When a spraying quadcopter is packed in its van, each folded arm, a 40 mm tube with about 2.5 kg on it, must be caught and held beside the body; this is the holder for the right side, used upright at the rear and upside down at the front. Take as datum a point at mid-height on a flat vertical seat on the frame's side, opposite the parked arm's crossing point: the tube's axis crosses 98 mm outward and 120 mm up, tilted 17° from square to the holder's plane, and the arm swings in from outside, descending at about 17°. The seat is 56 mm high and reaches 24 mm from the datum toward the craft's centre and 10 mm the other way. Two M4 threads in the seat lie 14 mm above and below the datum, 16 mm toward the craft's centre, and two rubber buffers, glued in by their 8 mm stems, with heads 5.5 mm high and no wider than the stems, give the snap. It meets road shocks, sun and pesticide; 2,000 a year.

The arm sits 98 mm out and 120 mm up from a small seat, so this is a cantilever that must be light and give a little. Glass-filled nylon, PA6-GF30, does that, and at 2,000 a year a mould pays for the trussed shape.

The beam is 18 mm across with a 2.5 mm web in its middle plane, 2.5 mm rims and 2 mm diagonal ribs. Pockets open to both faces, so the two mould halves form them directly.

The jaw is a round seat of 23.3 mm radius, open outward and 17° upward to face the arriving arm. Because the tube crosses aslant, the seat flares toward both faces; a straight bore would touch only at its edges. The buffers leave 35.6 mm between them, so the 40 mm tube, crossing aslant, squeezes each by about 3 mm on its way in and then sits behind them.

The 5 mm foot reaches to one side only, where the two screws are.

The part in build123d (millimetres):

```python
"""Fork right, as it stands at the rear: from the datum on the seat x points outward, y up and z away from the craft's centre."""

from collections import namedtuple
from functools import cache
from math import atan2, degrees, radians, tan
from build123d import *

def tand(angle):
    return tan(radians(angle))


SIDES = (-1, 1)
CLEAR = {3: 3.4, 4: 4.5, 5: 5.5, 6: 6.2}
DRAFT = 1
FRAME_Z, FRAME_H = 430, 56
ARM_H = FRAME_H / 2
PIVOT_R = 312
PIVOT_OFFSET, HINGE_ROLL, FOLD = 32, 24, 133
FORK_X = 171
FORK_Y, FORK_T, FORK_WALL, FORK_SCREW_Y, FORK_SCREW_Z = 114, 18, 2.5, 98, 14
JAW_R, JAW_SHIFT, JAW_OUTER, JAW_LIP = 23.3, 2, 34, 22
BUFFER_X = 14
BUFFER_D = 8
Bore = namedtuple("Bore", "at along d depth tap tap_depth sink ream", defaults=(0, 0, 0, 0))
UP = (0, 0, 1)
ON_BASE = (Align.CENTER, Align.CENTER, Align.MIN)


def drill(bores):
    """Cuts drilled, reamed, tapped and countersunk holes in the part being built."""
    for b in bores:
        r = b.d / 2
        wide, deep = (b.tap / 2, b.tap_depth) if b.tap else (b.ream / 2, b.depth - 0.5)
        steps = [(wide, 0), (wide, deep), (r, deep)] if wide else [(r, 0)]
        if b.sink:
            steps = [(b.sink / 2 + 1, -1), (steps[0][0], b.sink / 2 - steps[0][0]), *steps[1:]]
        frame = Plane(b.at, z_dir=b.along)
        outline = [(0, steps[0][1]), *steps, (r, b.depth), (0, b.depth + 0.6 * r)]
        revolve(shape_on(Plane(b.at, frame.x_dir, -frame.y_dir), outline), Axis(b.at, b.along), mode=Mode.SUBTRACT)


def shape_on(plane, corners, radius=0):
    """A closed outline on a plane, its corners rounded if a radius is given."""
    if sum(a[0] * b[1] - a[1] * b[0] for a, b in zip(corners, corners[1:] + corners[:1])) < 0:
        corners = corners[::-1]
    with BuildSketch(plane) as outline:
        Polygon(*corners, align=None)
        if radius:
            fillet(outline.vertices(), radius)
    return outline.sketch


def post(at, along, d, length, draft=0, mode=Mode.ADD):
    """A round boss from a point; with draft it grows along its length."""
    with Locations(Plane(at, z_dir=along)):
        if draft:
            Cone(d / 2, d / 2 + length * tand(draft), length, align=ON_BASE, mode=mode)
        else:
            Cylinder(d / 2, length, align=ON_BASE, mode=mode)


def oblong(x, y):
    return [(x[0], y[0]), (x[1], y[0]), (x[1], y[1]), (x[0], y[1])]


def symmetric(half):
    """An outline from its half on the +x side."""
    return half + [(-x, y) for x, y in reversed(half) if x]


Corner = namedtuple("Corner", "name sx sy heading roll hand")
CORNERS = [Corner("front right", -1, -1, 225, 180 - HINGE_ROLL, 1), Corner("front left", 1, -1, 315, HINGE_ROLL, -1),
           Corner("rear left", 1, 1, 45, 180 + HINGE_ROLL, 1), Corner("rear right", -1, 1, 135, -HINGE_ROLL, -1)]
FRAME = Pos(0, 0, FRAME_Z)


def arm_at(c, r):
    return FRAME * Rot(0, 0, c.heading) * Pos(r, 0, ARM_H)


def hinge_at(c):
    return arm_at(c, PIVOT_R) * Rot(c.roll, 0, 0)


def spot(place, *point):
    """A point of a placed piece, in the product's frame."""
    return (place * Pos(*point)).position


def way(place, *direction):
    return spot(place, *direction) - place.position


FOLDED = hinge_at(CORNERS[1]) * Pos(0, PIVOT_OFFSET, 0) * Rot(0, 0, FOLD) * Pos(0, -PIVOT_OFFSET, 0)
FOLDED_WAY = way(FOLDED, 1, 0, 0)
JAW = FOLDED.position + FOLDED_WAY * ((FORK_Y - FOLDED.position.Y) / FOLDED_WAY.Y) - Vector(FORK_X, FORK_Y, FRAME_Z + ARM_H)
JAW_RISE = degrees(atan2(FOLDED_WAY.Z, FOLDED_WAY.Y))
FORK_FOOT, FORK_FLANGE = 5, 22
JAW_PLACE = Pos(JAW.X, JAW.Z) * Rot(0, 0, JAW_RISE)
FORK_HOLES = [Bore(tuple(spot(JAW_PLACE, BUFFER_X, s * JAW_OUTER, 0)), tuple(way(JAW_PLACE, 0, -s, 0)), BUFFER_D, JAW_OUTER - JAW_R + 1) for s in SIDES]


def fork_outline(inset=0):
    """The fork in its own plane: a beam from the seat on the frame and a round head with two lips."""
    beam = [(0, -27), (9, -27), (JAW.X + 10, JAW.Z - 26), (JAW.X - 24, JAW.Z + 14), (0, 26)]
    with BuildSketch() as outline:
        Polygon(*beam, align=None)
        with Locations(JAW_PLACE):
            Circle(JAW_OUTER)
            Polygon((0, -JAW_OUTER), (JAW_LIP, 1.5 - JAW_OUTER), (JAW_LIP, JAW_OUTER - 1.5), (0, JAW_OUTER), align=None)
            Polygon(*oblong((JAW_LIP, 50), (-30, 30)), align=None, mode=Mode.SUBTRACT)
        if inset:
            offset(amount=-inset)
    return outline.sketch


@cache
def fork_moulding(side):
    """A trussed beam, z across it; its jaw widens to both faces because the folded arm crosses it aslant."""
    lower, upper = (Vector(6, -25), Vector(JAW.X + 2, JAW.Z - 33)), (Vector(2, 27), Vector(JAW.X - 28, JAW.Z + 6))
    truss = [rail[0] + (rail[1] - rail[0]) * f for rail, f in ((upper, 0), (lower, 0.27), (upper, 0.3), (lower, 0.53), (upper, 0.58), (lower, 0.78), (upper, 0.88))]
    with BuildSketch() as pockets:
        add(fork_outline(FORK_WALL))
        with Locations(JAW_PLACE):
            with Locations((25 + JAW_SHIFT, 0)):
                SlotCenterToCenter(50, 2 * JAW_R + 8.6, mode=Mode.SUBTRACT)
        for a, b in zip(truss, truss[1:]):
            with Locations((a + b) / 2):
                Rectangle((b - a).length + 4, 2, rotation=degrees(atan2(b.Y - a.Y, b.X - a.X)), mode=Mode.SUBTRACT)
    half = FORK_T / 2
    flare = (half + 1) * tand(JAW_RISE + 1)
    with BuildPart() as part:
        extrude(fork_outline(), half, UP, taper=DRAFT)
        for pocket in pockets.faces():
            extrude(Pos(0, 0, half) * (-pocket if pocket.normal_at().Z > 0 else pocket), half - FORK_WALL / 2, taper=DRAFT, mode=Mode.SUBTRACT)
        mirror(about=Plane.XY)
        foot = [(0, 0), (FORK_FOOT + 0.2, 0), (FORK_FOOT, side * FORK_FLANGE), (0, side * FORK_FLANGE)]
        with BuildPart():
            extrude(shape_on(Plane.XZ, foot), 22, both=True)
            extrude(shape_on(Plane.YZ, symmetric([(21, 0), (20, side * FORK_FLANGE)])), 6, (1, 0, 0), mode=Mode.INTERSECT)
        for s in SIDES:
            post(spot(JAW_PLACE, JAW_SHIFT, 0, 0), (0, 0, s), 2 * JAW_R, half + 1, JAW_RISE + 1, Mode.SUBTRACT)
            post((0, s * FORK_SCREW_Z, side * (FORK_Y - FORK_SCREW_Y)), (1, 0, 0), CLEAR[4], 6, mode=Mode.SUBTRACT)
        mouth = JAW_R - 0.1
        throat = symmetric([(mouth + flare, -half - 1), (mouth, 0), (mouth + flare, half + 1)])
        extrude(JAW_PLACE * shape_on(Plane.YZ.offset(JAW_SHIFT), throat), 40, way(JAW_PLACE, 1, 0, 0), mode=Mode.SUBTRACT)
    return part.part


def fork(side):
    with BuildPart() as part:
        add(fork_moulding(side))
        drill(FORK_HOLES)
    return part.part


@cache
def make_fork_right():
    return fork(-1)


result = make_fork_right()
```
